The turntable plate of a demolition robot has a slot through which a fitter's key reaches the screws below. In service it must be shut, or rubble drops into the slew gear.

From the turning axis, the slot is 25 mm wide, starts at 201.5 mm radius and runs out through the rim at 297 mm. A sheet shell stands round that rim, with its inner face at 297 mm. The plate has M6 threads 245 mm from the axis, 24 mm either side of the slot's middle. Small lumps of concrete fall on it, and a boot may too. It comes off perhaps once a year. 250 a year.

Nothing here calls for more than a flat lid, so I cut one by laser from 3 mm S235 and tumble its edges. It is screwed down by two M6 screws through 6.6 mm holes.

It is 70 mm wide, which laps the slot by 22.5 mm on each side and leaves 11 mm from each screw's centre to the edge. At the inner end it laps by 12.5 mm. The outer edge is an arc of 296 mm radius, so it follows the shell with a 1 mm gap and closes the slot right out to the rim.

The sheet spans only 25 mm, so 3 mm is stiff enough under a boot without ribs or bends. The inner corners are rounded at 10 mm.

The model, in OpenSCAD:

```openscad
// Slot cover. Shuts the key's slot in the tower's plate.

$fn = 96;

CLEAR_M6 = 6.6;
KEY_HOLE = 25;
DECK_KEY_SLOT = 214;
SLOT_COVER_T = 3;
SLOT_COVER_SCREWS = [for (y = [-24, 24]) [-245, y]];
SHELL_R = 300;
SHELL_T = 3;

// Round holes in the sketch that is being drawn.
module holes(points, diameter) {
    for (p = points)
        translate(p) circle(d = diameter);
}

module rounded_rectangle(width, height, r) {
    offset(r = r)
        square([width - 2 * r, height - 2 * r], center = true);
}

linear_extrude(height = SLOT_COVER_T)
    difference() {
        intersection() {
            translate([-SHELL_R, 0])
                rounded_rectangle(2 * (SHELL_R - DECK_KEY_SLOT + KEY_HOLE), 70, 10);
            circle(r = SHELL_R - SHELL_T - 1, $fn = 720);
        }
        holes(SLOT_COVER_SCREWS, CLEAR_M6);
    }
```
